- Insulating body of a three-way plug that connects a servo lead to a radio receiver.
- Datum: middle of the rear face, where the wires enter; depth runs forward.
- Receiver: three pins, 0.64 mm square, 2.54 mm apart. Its socket takes a body 8.1 wide and 2.7 thick, with a keyway 1.5 wide and 0.7 thick beside the pulse pin, along one broad face.
- Contacts: three crimped metal sockets, 1.2 x 1.5 x 10.5 mm, the 1.5 along the row, pushed in from the rear. Each has a spring lance toward that broad face, 0.5 high, 1.0 wide and 2.2 long, whose free end is 4.3 mm from the contact's rear.
- Contacts must latch by themselves, hold when the lead is pulled, and be removable for repair.
- Wrong insertion must be prevented. Plugged by hand, often.
- 4.8 V, under 1 A.
- 100,000 plugs a year.

The walls are thin and the plug is handled often, so I mould it in unfilled PA6, which is tough and insulates well.

The body is 12.8 mm long. Three cavities of 1.5 x 1.8 mm run 11.9 mm in from the rear and leave 0.7 mm of wall between neighbours. The last 0.9 mm forms the front stop for the contacts. Through it go 0.9 mm pin entries, flared to 1.5 mm at the face, so that pins find their way in.

Each cavity has a window in one broad face, from 5.5 to 8.5 mm depth. With the contact near its front stop, the lance springs out just ahead of the window's rear edge and locks. A pointed tool pressed in through the window releases it.

The key stands beside the pulse contact and blocks reversed insertion. It runs 10 mm from the rear. Slides from both ends form the cavities and the entries, and the main mould half forms the windows.

The part in CadQuery (millimetres):

```python
"""Plug housing. Along +y from its rear face; the key runs beside the pulse contact."""

import math
import cadquery as cq

DRAFT = 0.5
LEAD_IN = 0.3
PLUG_T, PLUG_W, PLUG_L, PLUG_PITCH = 2.7, 8.1, 12.8, 2.54
KEY_T, KEY_H, KEY_L = 0.7, 1.5, 10.0
WINDOW_Y, WINDOW_L, WINDOW_W = 7.0, 3.0, 1.4
CHANNEL_W, CHANNEL_DEPTH = 1.0, 0.25  # across the plug, along the windows' front ends
CAVITY, CAVITY_L, PIN_ENTRY = (1.5, 1.8), 11.9, 0.9
PLUG_WAYS = [k * PLUG_PITCH for k in (1, 0, -1)]  # ground, plus, pulse

plug = cq.Workplane("XY").box(PLUG_T, PLUG_L, PLUG_W, centered=(True, False, True))
key = cq.Workplane("XY", origin=(-PLUG_T / 2, 0, -PLUG_W / 2 - KEY_H)).box(
    KEY_T, KEY_L, KEY_H, centered=False
)
plug = plug.union(key)

# contact cavities and pin entries
narrowing = 2 * CAVITY_L * math.tan(math.radians(DRAFT))
cavity = (
    cq.Workplane("XZ")
    .rect(*CAVITY)
    .workplane(offset=-CAVITY_L)
    .rect(CAVITY[0] - narrowing, CAVITY[1] - narrowing)
    .loft(ruled=True)
)
pin_entry = (
    cq.Workplane("XZ", origin=(0, PLUG_L, 0))
    .rect(PIN_ENTRY + 2 * LEAD_IN, PIN_ENTRY + 2 * LEAD_IN)
    .workplane(offset=PLUG_L - CAVITY_L)
    .rect(PIN_ENTRY, PIN_ENTRY)
    .loft(ruled=True)
)
for z in PLUG_WAYS:
    plug = plug.cut(cavity.translate((0, 0, z))).cut(pin_entry.translate((0, 0, z)))

windows = (
    cq.Workplane("YZ", origin=(-PLUG_T / 2, 0, 0))
    .pushPoints([(WINDOW_Y, z) for z in PLUG_WAYS])
    .rect(WINDOW_L, WINDOW_W)
    .extrude(PLUG_T / 2)
)
channel = (
    cq.Workplane("YZ", origin=(-PLUG_T / 2, WINDOW_Y + WINDOW_L / 2 - CHANNEL_W / 2, 0))
    .rect(CHANNEL_W, PLUG_W)
    .extrude(CHANNEL_DEPTH)
)
plug = plug.cut(windows).cut(channel)

result = plug
```
